Behind the folding-propeller hub of a drone we need a plate that closes the spinner and fills the space between hub and motor shaft shoulder. It turns with the propeller at up to 6,500 rpm.

Distances run aft from the spinner tip. The hub, 66 x 16 mm, ends at 21 mm and has two M3 threads 24 mm apart, one each side of the shaft. The shaft is 6 mm and its 14 mm shoulder faces forward at 23.5 mm. A central screw clamps the stack against that shoulder; torque goes through the hub, not this plate. The spinner cone's rim is 44 mm across and ends at 19 mm. The body's air mouth, 54 mm across, begins at 30.5 mm, and the motor's cooling air must still get in. 300 a year.

This is a clamped spacer at 6,500 rpm, so it should be stiff, flat and true to the shaft. I turn it from 6061-T6 bar and mill the slot for the hub across its front.

The web is 2.5 mm, exactly the space between hub and shoulder. The 6 mm bore, reamed H7, holds the plate true on the shaft. A 6.2 mm bore would clear the shaft by 0.1 mm all round and the screw holes are looser still, so nothing would hold it: its 18 g, 0.1 mm off centre, would pull with 0.8 N at 6,500 rpm. The screws are tightened with a 6 mm pin through plate and hub, so that both bores line up for the shaft. Two 3.4 mm holes, 24 mm apart, take M3 screws from behind, and their heads miss the 14 mm shoulder.

Outside, the plate widens from 44 mm at its front edge to 48 mm, roughly carrying on the line of the 44 mm cone. A plate that began at the hub face would stop 2 mm short of the cone and leave a slit open on both sides of the hub, so a collar reaches forward to 19.2 mm; the 0.2 mm left to the cone keeps the clamping force on the hub. A 16.4 mm slot across the collar lets the 16 mm hub through. The plate's rim runs 8 mm aft of the hub face and ends 1.5 mm before the body. Seen from ahead, that leaves a 3 mm ring of the 54 mm mouth open for air. The back is hollowed to 42 mm, which takes out weight and leaves room for the screw heads.

The model, in OpenSCAD:

```openscad
// Spinner back plate.

$fn = 96;

YOKE = [66, 16, 9];
YOKE_Y = 12;
YOKE_SCREWS = 24;
BACK_PLATE = [48, 8, 2.5];  // diameter, length behind the hub, web
CONE_RIM = [44, 19];  // diameter, end
COLLAR = 2;  // wall; it closes the spinner on both sides of the hub
PLAY = 0.2;  // from the collar to the cone and to the hub's sides
BORE = 6;  // reamed H7, holds the plate true on the shaft

d = BACK_PLATE[0];
length = BACK_PLATE[1];
web = BACK_PLATE[2];
front = YOKE_Y + YOKE[2];
radius = CONE_RIM[0] / 2;  // of the collar's front edge
tip = CONE_RIM[1] + PLAY;
eps = 0.01;

module plate() {
    difference() {
        rotate_extrude()
            polygon([
                [BORE / 2, front], [radius - COLLAR, front], [radius - COLLAR, tip], [radius, tip],
                [d / 2, front + 5], [d / 2, front + length], [d / 2 - 3, front + length],
                [d / 2 - 3, front + web], [BORE / 2, front + web]
            ]);

        // slot for the hub
        translate([-YOKE[0] / 2, -YOKE[1] / 2 - PLAY, front - YOKE[2]])
            cube([YOKE[0], YOKE[1] + 2 * PLAY, YOKE[2]]);

        for (x = [-YOKE_SCREWS / 2, YOKE_SCREWS / 2])
            translate([x, 0, front - eps])
                cylinder(r = 1.7, h = web + 2 * eps);
    }
}

plate();
```
